A plastic track wheel on a submerged crawler needs a hub to join it to its shaft. The shaft is 20 mm across with a 6 × 6 × 56 mm round-ended key, centred on the wheel's mid-plane and standing 2.5 mm proud. From that plane, a circlip stops the hub 35 mm inboard and a 26 mm spacer ring 35 mm outboard.

The wheel's acetal web is also 70 mm thick and will be bored to suit the hub. Six M6 × 70 screws with 1.6 mm washers come through it from the outboard side, on a 64 mm circle. The hub passes on up to 50 N m and carries 1,560 N of belt pull, in sea water. The workshop will make two this year.

The key decides the material. At 50 N m it pushes with 5,000 N at the shaft's surface, over about 50 × 2.5 mm: 40 MPa. Stainless 316 carries that and stands sea water; acetal would creep.

The hub is turned, 70 mm long to fill the space between circlip and spacer. The keyway runs right through, so it can be broached. It reaches 12.8 mm from the axis, and a 33.9 mm barrel leaves 4.1 mm of steel over it. The barrel also spreads the belt's pull: 1,560 N over 34 × 62 mm is 0.7 MPa on the plastic.

At the inboard end is a flange 78 mm across and 8 thick, with the six M6 threads. There is 4 mm of metal outside each. With the flange let into the web, the screws cross 62 mm of plastic and engage by 6.4 mm, so no nuts are needed.

CAD program (FreeCAD, mm):

```python
"""Wheel hub."""

import math
import FreeCAD as App
import Part
from FreeCAD import Vector

HUB_W = 70
WHEEL_BEARING = (20, 42, 12)  # 6004
SHAFT_D = WHEEL_BEARING[0]
KEY_W = 6
KEYWAY_TO = 12.8
HUB_BARREL_D, HUB_FLANGE_D, HUB_FLANGE_T, HUB_PCD, HUB_SCREWS = 34, 78, 8, 64, 6  # the drive wheel's keyed steel hub


def ring_of(pcd, count, first=0):
    return [(pcd / 2 * math.cos(a), pcd / 2 * math.sin(a)) for a in (math.radians(first + 360 * k / count) for k in range(count))]


def chamfered(outside, inside):
    """The outside and the inside of a turned section, each (diameter, z[, chamfer]) from the low end up, with the chamfers drawn out."""
    corners = outside + inside[::-1]
    loop = [Vector(p[0] / 2, 0, p[1]) for p in corners]
    drawn = []
    for k, p in enumerate(corners):
        if len(p) > 2:
            for step in (-1, 1):
                leg = loop[(k + step) % len(loop)] - loop[k]
                leg.normalize()
                drawn.append(loop[k] + leg * p[2])
        else:
            drawn.append(loop[k])
    return drawn


def turned(outside, inside):
    """Revolves such a section about z."""
    points = chamfered(outside, inside)
    section = Part.Face(Part.makePolygon(points + points[:1]))
    return section.revolve(Vector(0, 0, 0), Vector(0, 0, 1), 360)


def bore(at, along, d, depth):
    """A hole from a point on a face."""
    return Part.makeCylinder(d / 2, depth, at, along)


DOWN = Vector(0, 0, -1)
HUB_SHOULDER, HUB_HOLES = HUB_FLANGE_T - HUB_W / 2, ring_of(HUB_PCD, HUB_SCREWS, 30)
WHEEL_HUB_SECTION = ([(HUB_FLANGE_D, -HUB_W / 2, 0.5), (HUB_FLANGE_D, HUB_SHOULDER, 0.5), (HUB_BARREL_D - 0.1, HUB_SHOULDER), (HUB_BARREL_D - 0.1, HUB_W / 2, 0.8)],
                     [(SHAFT_D, -HUB_W / 2, 0.5), (SHAFT_D, HUB_W / 2, 0.5)])

hub = turned(*WHEEL_HUB_SECTION)
hub = hub.cut(Part.makeBox(KEYWAY_TO, KEY_W, HUB_W, Vector(0, -KEY_W / 2, -HUB_W / 2)))
for x, y in HUB_HOLES:
    hub = hub.cut(bore(Vector(x, y, HUB_SHOULDER), DOWN, 6, HUB_FLANGE_T))

result = hub.removeSplitter()
Part.show(result)
```
